A linear actuator that lifts a sweeper's side brushes needs something to hang from. It stands upright over a 4 mm steel chassis plate. Take the plate's top as z 0 and the actuator's axis as x 0, y 0, with x rearward.

The actuator's top eye is 9.7 mm thick along y, has an 8.1 mm bore along y, and is centred at z 227. From 14 mm below that centre downward the actuator is a 30 mm round body. The part stands on the eye's +y side, and the plate is free behind the actuator.

The pull is downward only, 300 N at most. The eye must be able to turn on its pin. Indoor, dusty. Yearly need: 1,500.

The post meets the eye on its flank, so it would run into the 30 mm body if it went straight down. I make it a gallows: an arm over the body with 2 mm to spare, and an upright that starts 20 mm behind the axis, 5 mm clear of it.

One flat piece of 8 mm S235, cut on the laser, does this. A plain M8 screw, once tight, clamps the eye against the post, and the eye can't turn. So the pin is a shoulder screw ISO 7379 with a shoulder 8 mm thick and 10 mm long, which tightens against the post itself and leaves the 9.7 mm eye 0.3 mm of play. The post's thickness gives the M6 thread for it a length of 1.3 diameters. At the top of the upright, 22.5 mm wide, 300 N acts 31 mm off centre: 9.4 N m on 675 mm³ is 14 MPa. The eye's sideways offset, with the play 9.2 mm at most, adds 11 MPa. The upright widens to 27 mm at its foot, where a 14 mm tab enters a slot in the plate and is welded.

CAD program (FreeCAD, mm):

```python
"""Brush post. A gallows from which an actuator hangs, in front of its upright.

Here z counts from the floor, so the plate's top is at z 243. The post's face away from the eye is at y 0, which is 12.85 to the +y side of the actuator's axis.
"""

import FreeCAD as App
import Part
from FreeCAD import Vector

HEAVY = 4
LUG = 8
DECK_Z = 239
DECK_TOP = DECK_Z + HEAVY
TAB_SHORT = 0.3
POST_FOOT, SHORT_TAB = (20, 47), 14
BRUSH_LIFT = 22
ACTUATOR_SHUT = 180
BRUSH_EYE_Z = 268
BRUSH_PIN_Z = BRUSH_EYE_Z + ACTUATOR_SHUT + BRUSH_LIFT

SIDE_VIEW = Vector(0, -1, 0)  # profiles in it are (x, z), and its normal is -y


def holes(points, d):
    return [Part.makeCylinder(d / 2, LUG, Vector(x, 0, z), SIDE_VIEW) for x, z in points]


def tabs(middles, edge, thick, length):
    """Tabs on a level edge of a profile, for slots in a plate that is so thick."""
    reach = 2 * (thick - TAB_SHORT)
    return [Part.makeBox(length, LUG, reach, Vector(m - length / 2, -LUG, edge - reach / 2)) for m in middles]


def rounded(corners, radius):
    """A plate from its corners, all rounded."""
    points = [Vector(x, 0, z) for x, z in corners]
    plate = Part.Face(Part.makePolygon(points + points[:1])).extrude(SIDE_VIEW * LUG)
    across = [e for e in plate.Edges if abs(e.Vertexes[0].Y - e.Vertexes[-1].Y) > LUG / 2]
    return plate.makeFillet(radius, across)


pin_z = BRUSH_PIN_Z
thread = 6  # M6, for a shoulder screw ISO 7379 8 x 10, on which the eye turns

front, rear = POST_FOOT
post = rounded([(front, DECK_TOP), (rear, DECK_TOP), (rear - 5, pin_z + 14), (-13, pin_z + 14), (-13, pin_z - 12), (front, pin_z - 12)], 2)
post = post.fuse(tabs([(front + rear) / 2], DECK_TOP, HEAVY, SHORT_TAB)).removeSplitter()
post = post.cut(holes([(0, pin_z)], thread))

result = post
Part.show(result)
```
